- Second driving gear in a servo's train; it turns freely on a fixed, hardened 2.01 mm pin.
- Heights from the case's joint face: it stands on a boss at 0.4 mm, and another gear rests on it at 2.8 mm.
- A driving wheel, 0.65 mm thick at its hub, is fixed on the lower end, from 0.4 to 1.05 mm.
- Driven wheel: 40 teeth, module 0.3, 20°, shift −0.65, at 7.65 mm centres, between 1.3 and 2.45 mm. Ratio 3.64:1.
- A large wheel, 13.02 mm across at 8.4 mm centres, passes overhead at 2.85 mm. The gears float by up to 0.1 mm.
- 0.06 N·m at stall; 5,900 rpm, greased. A bore this small is slow and costly to grind.
- Needed: 12,000 a year.

The wheel overhead sets the shape. Its edge reaches 6.5 mm toward this axis, which leaves 1.9 mm, while the pinion's tips stand out 2.1 mm. The teeth must therefore stop below it. They end at 2.5 mm, which leaves 0.25 mm with all the float taken up. A plain collar, 2.8 mm across and 0.3 mm high, goes on up to carry the next gear. It is smaller than the 2.88 mm tooth root, so the hob passes over it.

Eleven teeth give the ratio. A shift of 0.55 avoids undercut and leaves 0.43 mm of metal round the bore. At the lower end the same teeth run on, turned down to 3.6 mm, as a 0.65 mm stub that keys into the driving wheel.

The part is turned from 16MnCr5, reamed to 2.03 mm, hobbed and case hardened. The bore stays as reamed.

The model, in CadQuery:

```python
"""First pinion, stub down; z = 0 is its underside, 0.4 mm above the case's joint face."""

import math
import cadquery as cq


class Gear:
    """Involute teeth, one of them on +X; the tips are turned down by topping x module."""

    def __init__(self, module, teeth, shift, topping=0, pressure_angle=20):
        self.module = module
        self.teeth = teeth
        self.shift = shift
        self.pressure_angle = pressure_angle
        self.pitch_d = module * teeth
        self.tip_d = module * (teeth + 2 + 2 * shift - 2 * topping)
        self.root_d = module * (teeth - 2.5 + 2 * shift)


LEAD_IN = 0.3
EDGE_BREAK = 0.2
PINION_1 = Gear(0.3, 11, 0.55, 0.05)
GEAR_BORE_D = 2.03  # as reamed; the wheel's press takes up to half of its play at the stub's end
STUB_1_D = 3.6
STUB_1_L = 0.65
PINION_1_FACE = 1.45
SPACER_D, SPACER_H = 2.8, 0.3  # the collar carries the gear above, and keeps the pinion's teeth under the large wheel overhead


def polar(radius, angle, x=0):
    return x + radius * math.cos(math.radians(angle)), radius * math.sin(math.radians(angle))


def tooth_gaps(gear, height):
    """All the gaps between a gear's teeth: two involute flanks and a round root each."""
    angle = math.radians(gear.pressure_angle)
    base, root, tip = gear.pitch_d / 2 * math.cos(angle), gear.root_d / 2, gear.tip_d / 2 + 0.02
    thickness = gear.module * (math.pi / 2 + 2 * gear.shift * math.tan(angle))

    def flank(radius, side):
        roll = math.acos(min(base / radius, 1))
        half_tooth = thickness / gear.pitch_d + math.tan(angle) - angle - math.tan(roll) + roll
        return polar(radius, side * math.degrees(math.pi / gear.teeth - half_tooth))

    foot = root + gear.module / 4
    start = max(foot, base)
    radii = [start + (tip - start) * (k / 5) ** 1.5 for k in range(6)]

    gap = cq.Workplane("XY").moveTo(*flank(foot, 1))
    if start > foot:
        gap = gap.lineTo(*flank(start, 1))
    gap = (
        gap.spline([flank(r, 1) for r in radii[1:]], includeCurrent=True)
        .lineTo(tip + gear.module, 0)
        .lineTo(*flank(tip, -1))
        .spline([flank(r, -1) for r in radii[-2::-1]], includeCurrent=True)
    )
    if start > foot:
        gap = gap.lineTo(*flank(foot, -1))
    gap = gap.threePointArc((root, 0), flank(foot, 1)).close().extrude(height)

    return (
        cq.Workplane("XY")
        .polarArray(0, 180 / gear.teeth, 360, gear.teeth)
        .eachpoint(lambda loc: gap.val().moved(loc))
    )


gear = PINION_1
face = PINION_1_FACE
stub_d = STUB_1_D
stub_l = STUB_1_L
spacer_h = SPACER_H

pinion = (
    cq.Workplane("XY")
    .circle(stub_d / 2)
    .extrude(stub_l)
    .faces("<Z")
    .edges()
    .chamfer(LEAD_IN)
    .faces(">Z")
    .workplane()
    .circle(gear.tip_d / 2)
    .extrude(face)
    .faces(">Z")
    .workplane()
    .circle(SPACER_D / 2)
    .extrude(spacer_h)
    .faces(">Z")
    .workplane()
    .hole(GEAR_BORE_D)
    .faces("<Z")
    .edges(cq.selectors.RadiusNthSelector(0))
    .chamfer(EDGE_BREAK)
    .cut(tooth_gaps(gear, stub_l + face))
)

result = pinion
```
